Please design the outer shank member just above the ankle of a wearable lifting suit. We need six a year, for dry indoor use.

Take the ankle axis as datum, with z up the shank. Two flanged bushes of 17 mm outside diameter press in at the axis, one from each face. The foot swings ±25° about it and carries an 8 mm stop pin 28 mm below the axis; your part must end that swing both ways.

Above, a 32 mm wide length piece lies flat on your outer face. Its 6.6 mm slot has end centres at z = 121 and 231, and M6 screws through it must allow ±30 mm of adjustment. In your own plane, the knee link ends at z = 245 and comes down to 215 at the shortest setting.

In the worst case one foot bears suit and patient share, 600 N along the shank.

This is a flat strut with a pivot, a stop and a sliding joint, so I cut it by laser from 6 mm 7075-T6 plate, then ream the bush seat and tap the screw holes.

The two M6 holes sit at z = 151 and 201. That 50 mm spacing leaves exactly 30 mm of travel each way in the slot. The top ends at 213 mm, 2 mm short of the knee link at the shortest setting.

Below the axis the plate widens into a fan round an arc slot, 8.6 mm wide for the 8 mm pin. Its ends stop the foot at ±25°, so no separate stops are needed. About 15 mm of metal stays between bush and slot, and at least 5 mm outside the slot.

Beside the bush, 19 × 6 mm of section carries the 600 N at about 5 MPa. The strip is 32 mm wide, the same as the length piece that clamps on it.

The model, in build123d:

```python
"""Ankle link. The origin is on the ankle axis; y here is the brief's z, up the shank, and z here runs through the plate."""

import math
from build123d import *

SHANK = 410
ANKLE_RANGE = (-25, 25)
LINK_T, LINK_R, HUB_R = 6, 16, 18
MODULE = 2
TEETH = 25
AXLE_GAP = MODULE * TEETH
HALF = AXLE_GAP / 2
SLIDER_SET = (184, 234)
SHANK_FREE = SHANK - HALF
PIVOTS = {"shoulder": (24, 28, 40, 8, 25), "ankle": (14, 17, 28, 6, 20)}  # journal, bush, flanges, screw and its length
BUSH_D = {kind: sizes[1] for kind, sizes in PIVOTS.items()}
STOP_R = 28
STOP_PIN = 8
STOP_PLAY = 0.3


def polar(r, angle, centre=(0, 0)):
    return (centre[0] + r * math.cos(math.radians(angle)), centre[1] + r * math.sin(math.radians(angle)))


def heading(a, b):
    return math.degrees(math.atan2(b[1] - a[1], b[0] - a[0]))


def hull(*circles, mode=Mode.ADD):
    """Sketch: the outline stretched round circles (x, y, r)."""
    sides = []
    for a in circles:
        for b in circles:
            span = math.dist(a[:2], b[:2])
            if span > abs(a[2] - b[2]):
                normal = (heading(a, b) - math.degrees(math.acos((a[2] - b[2]) / span))) % 360
                reach = lambda c: c[0] * polar(1, normal)[0] + c[1] * polar(1, normal)[1] + c[2]
                if all(reach(c) <= reach(a) + 1e-7 for c in circles):
                    sides.append((normal, a, b))
    sides.sort()
    edges = []
    for (n, a, b), (m, _, _) in zip(sides, sides[1:] + sides[:1]):
        edges.append(Edge.make_line(polar(a[2], n, a), polar(b[2], n, b)))
        edges.append(Edge.make_three_point_arc(*(polar(b[2], n + (m - n) % 360 * f, b) for f in (0, 0.5, 1))))
    add(Face(Wire(edges)), mode=mode)


def panel(x0, y0, x1, y1, r, mode=Mode.ADD):
    """Sketch: a rectangle between two corners, rounded by r."""
    with Locations(((x0 + x1) / 2, (y0 + y1) / 2)):
        if r:
            RectangleRounded(abs(x1 - x0), abs(y1 - y0), r, mode=mode)
        else:
            Rectangle(abs(x1 - x0), abs(y1 - y0), mode=mode)


def holes(d, *places):
    with Locations(*places):
        Circle(d / 2, mode=Mode.SUBTRACT)


def stop_slot(centre, radius, start, end, pin=STOP_PIN):
    """Sketch: the arc slot in which a stop pin runs."""
    w, mid = pin / 2 + STOP_PLAY, (start + end) / 2
    at = lambda r, a: polar(radius + r, a, centre)
    arcs = [(at(w, start), at(w, mid), at(w, end)), (at(w, end), polar(w, end + 90, at(0, end)), at(-w, end)),
            (at(-w, end), at(-w, mid), at(-w, start)), (at(-w, start), polar(w, start - 90, at(0, start)), at(w, start))]
    add(Face(Wire([Edge.make_three_point_arc(*arc) for arc in arcs])), mode=Mode.SUBTRACT)


screws = [(0, SHANK_FREE - d) for d in SLIDER_SET]
with BuildPart() as piece:
    with BuildSketch():
        panel(-LINK_R, 0, LINK_R, screws[0][1] + 12, 4)
        hull((0, 0, HUB_R), *((*polar(STOP_R, a - 90), 10) for a in (*ANKLE_RANGE, 0)))
        holes(BUSH_D["ankle"], (0, 0))
        stop_slot((0, 0), STOP_R, ANKLE_RANGE[0] - 90, ANKLE_RANGE[1] - 90)
        holes(6, *screws)
    extrude(amount=LINK_T)

result = piece.part
```
